Caps of laboratory pumps get lost. This part keeps one on its spout and, while the pump is in use, holds the loose cap out of the jet and clear of a flask 90 mm across, centred under the nozzle.

Take the nozzle's vertical axis and the outlet tube's horizontal axis as datums. The tube is 5 mm in diameter, and its bare straight run lies 26 to 79 mm from the nozzle's axis. A cover over it is open below; 60 mm out it leaves 14 mm of width and 7 mm above the tube's axis. The seated cap has a groove 34 mm below that axis, 13.2 mm in diameter and 0.8 mm wide, with a 14.2 mm shoulder under it. The cap comes off 14 mm downward, many times a day.

Splashes of reagent reach it. 8,000 a year.

One flat strap, cut from 0.5 mm PP sheet, needs no joints and no forming. One end has an eye for the tube, the other a ring for the cap's groove.

The eye sits on the tube 63.5 mm from the nozzle's axis. Let go, the strap straightens and the cap hangs under the eye, about 60 mm from the jet, while the flask reaches only 45 mm.

The eye's 4.8 mm hole grips the 5 mm tube, so the eye stays where it is put. A free hole of 5.2 mm would slide along the tube. Towards the nozzle only the cover, which narrows that way, would stop it, about 48 mm out. The cap's rim hangs some 7 mm nearer the jet than the eye, so it would then come within 41 mm of the jet, and into the flask's 45 mm. The strap swings in the spout's own plane, so the eye need not turn. The grip slackens as PP creeps, but along the tube it has only the bent strap's spring to hold, less than 0.1 N.

Ring centre and eye are 86 mm apart along the strap. Seated, the straight distance is 72 mm, and with the cap pulled down 14 mm it is 80 mm, so the strap never holds the cap back. The slack becomes a bend of 30 mm radius, which strains the sheet by only 0.8 %, so it springs back. After a night on the spout it does so slowly, for PP creeps, and at first the cap hangs nearer the jet than 60 mm. Leave a first strap seated overnight and measure: if the cap then hangs within the flask's 45 mm, cut the strap from 0.3 mm sheet, which the cap's weight draws straighter.

The strap is 3 mm wide, to bend easily, and flares to 11 mm at the eye, whose 4.8 mm hole stretches 4 % on the tube. The ring's hole is 13.4 mm; it stretches 6 % to pass the shoulder.

CAD program (build123d, mm):

```python
"""Tether. A flat strap, drawn as the fitted cap bends it; let go, it straightens and hangs the cap under its eye. Origin in the ring round the cap."""

from math import radians
from build123d import *

CUT = Mode.SUBTRACT
SPOUT_TUBE = (5, 1)
NOZZLE_X = -147
CAP_GROOVE = 6.6
TETHER_T = 0.5
TETHER_W, TETHER_RING, TETHER_LEAD, TETHER_RUN, TETHER_R = 3, (CAP_GROOVE + 0.1, CAP_GROOVE + 1.4), 8.5, 13, 30
TETHER_DIP, TETHER_BOW, TETHER_FLARE = 10, 90, 30  # degrees: down from the cap, up to the tube, and the last of these, in which it widens
EYE_RISE, EYE_R, EYE_BORE = 12.6, 5.5, SPOUT_TUBE[0] - 0.2  # the eye grips the tube, so that it can't slide towards the nozzle


def spin(*points, start=0, arc=360, mode=Mode.ADD):
    """Revolves an outline of (r, z) about Z; (r, z, R) rounds that corner."""
    with BuildSketch(Plane.XZ.rotated((0, 0, start))) as outline:
        Polygon(*[p[:2] for p in points], align=None)
        for p in points:
            if len(p) == 3:
                fillet(outline.vertices().sort_by_distance(p[:2])[0], p[2])
    return revolve(outline.sketch, Axis.Z, arc, mode=mode)


def ring(r0, r1, z0, z1, **how):
    return spin((r0, z0), (r1, z0), (r1, z1), (r0, z1), **how)


def tether_path():
    with BuildLine(Plane.XZ) as path:
        lead = Line((TETHER_RING[0] + 0.3, 0), (TETHER_LEAD, 0))
        dip = JernArc(lead @ 1, lead % 1, TETHER_R, -TETHER_DIP)
        run = PolarLine(dip @ 1, TETHER_RUN, -TETHER_DIP)
        JernArc(run @ 1, run % 1, TETHER_R, TETHER_BOW)
    return path.wire()


path = tether_path()
flare, end = path @ (1 - TETHER_R * radians(TETHER_FLARE) / path.length), path @ 1
with BuildPart() as tether:
    with BuildSketch(Plane.YZ.offset((path @ 0).X)):
        Rectangle(2 * EYE_R + 1, TETHER_T)
    sweep(path=path)
    with BuildSketch(Plane.YZ):
        edge = [(TETHER_W / 2, -TETHER_R), (TETHER_W / 2, flare.Z), (EYE_R, end.Z), (EYE_R, end.Z + 1)]
        Polygon(*edge, *[(-y, z) for y, z in edge[::-1]], align=None)
    extrude(amount=-NOZZLE_X, mode=Mode.INTERSECT)
    with BuildSketch(Plane(end, x_dir=path % 1, z_dir=(path % 1).cross(Vector(0, 1, 0)))):  # eye on the tube
        Rectangle(EYE_RISE, 2 * EYE_R, align=(Align.MIN, Align.CENTER))
        with Locations((EYE_RISE, 0)):
            Circle(EYE_R)
            Circle(EYE_BORE / 2, mode=CUT)
    extrude(amount=TETHER_T / 2, both=True)
    ring(*TETHER_RING, -TETHER_T / 2, TETHER_T / 2)

result = tether.part
```
